- Drives the rod of a grapple cylinder both ways and stops it at the end of opening.
- Datum: the piston's rear face, which lands on the cylinder's base.
- Barrel: 55 mm bore.
- Rod: 30 mm, with a chamfer 1 mm deep and 3 mm long at its shoulder and an M20 × 1.5 stud 28 mm long. An O-ring 17.5 × 2 lies in a 3 mm relief beside the shoulder.
- Oil holes in the barrel: when open, one lies 3.5 to 8.5 mm from the datum and must feed the rear side; when closed, the other begins at 28.7 mm. No seal or band may cross them.
- Front limit when closed: the gland, at 34.2 mm.
- Seal 55 × 44 × 4.2; guide band 9.5 × 1.5.
- Load: 52 kN forward, 37 kN back, at 220 bar.
- 200 a year.

The two oil holes fix the order along the piston. First comes a nose 42 mm in diameter and 7 mm long, which lands on the base and leaves a ring of space, so oil from the rear hole can start the stroke. The seal groove follows at 11 mm and the guide band's at 18 mm, ending at 27.7 mm, before the front hole. At 31 mm long, the piston stays 3 mm from the gland.

It is turned from continuous-cast ductile iron, which does little harm if it touches the bore. The body is 54.8 mm, so the band guides and the iron stays clear.

On the way back the thread pulls with 37 kN over about 24 mm of engagement. Forward, the piston pushes on the rod's shoulder. A 21 mm recess there, 3.5 mm deep, holds the O-ring that stops oil leaking along the thread. Two flats, 36 mm apart on the nose, take a spanner for tightening. The thread is set in thread lock, as the load reverses with every grip and could otherwise unscrew the piston.

CAD program (FreeCAD, mm):

```python
"""Piston."""

import FreeCAD as App
import Part
from FreeCAD import Vector

PISTON_THREAD_D = 20
LEAD_IN = 1
BORE = 55
BARREL_D = 65
PISTON_L = 31
PISTON_D = BORE - 0.2
PISTON_NOSE_D, PISTON_NOSE, PISTON_FLATS = 42, 7, 36
PISTON_SEAL, GUIDE_BAND = (11, 4.2, 44), (18, 9.7, 52)  # grooves: start, width, root diameter
STUD_SEAT_D = 21
STUD_SEAT = 3.5


def half_section(*points):
    """A turned piece's half section from (diameter, z) corners."""
    corners = [Vector(d / 2, 0, z) for d, z in points]
    return Part.Face(Part.makePolygon(corners + corners[:1]))


section = half_section(
    (PISTON_THREAD_D, 0),
    (PISTON_NOSE_D, 0),
    (PISTON_NOSE_D, PISTON_NOSE),
    (PISTON_D - 2 * LEAD_IN, PISTON_NOSE),
    (PISTON_D, PISTON_NOSE + LEAD_IN),
    (PISTON_D, PISTON_L - LEAD_IN),
    (PISTON_D - 2 * LEAD_IN, PISTON_L),
    (STUD_SEAT_D + LEAD_IN, PISTON_L),
    (STUD_SEAT_D, PISTON_L - LEAD_IN / 2),
    (STUD_SEAT_D, PISTON_L - STUD_SEAT),
    (PISTON_THREAD_D, PISTON_L - STUD_SEAT),
)
part = section.revolve(Vector(0, 0, 0), Vector(0, 0, 1), 360)

for start, width, root in (PISTON_SEAL, GUIDE_BAND):
    outside = Part.makeCylinder(BARREL_D / 2, width, Vector(0, 0, start))
    core = Part.makeCylinder(root / 2, width, Vector(0, 0, start))
    part = part.cut(outside.cut(core))

for x in (PISTON_FLATS / 2, -PISTON_FLATS / 2 - PISTON_NOSE):
    part = part.cut(Part.makeBox(PISTON_NOSE, PISTON_NOSE_D, PISTON_NOSE, Vector(x, -PISTON_NOSE_D / 2, 0)))

result = part.removeSplitter()
Part.show(result)
```
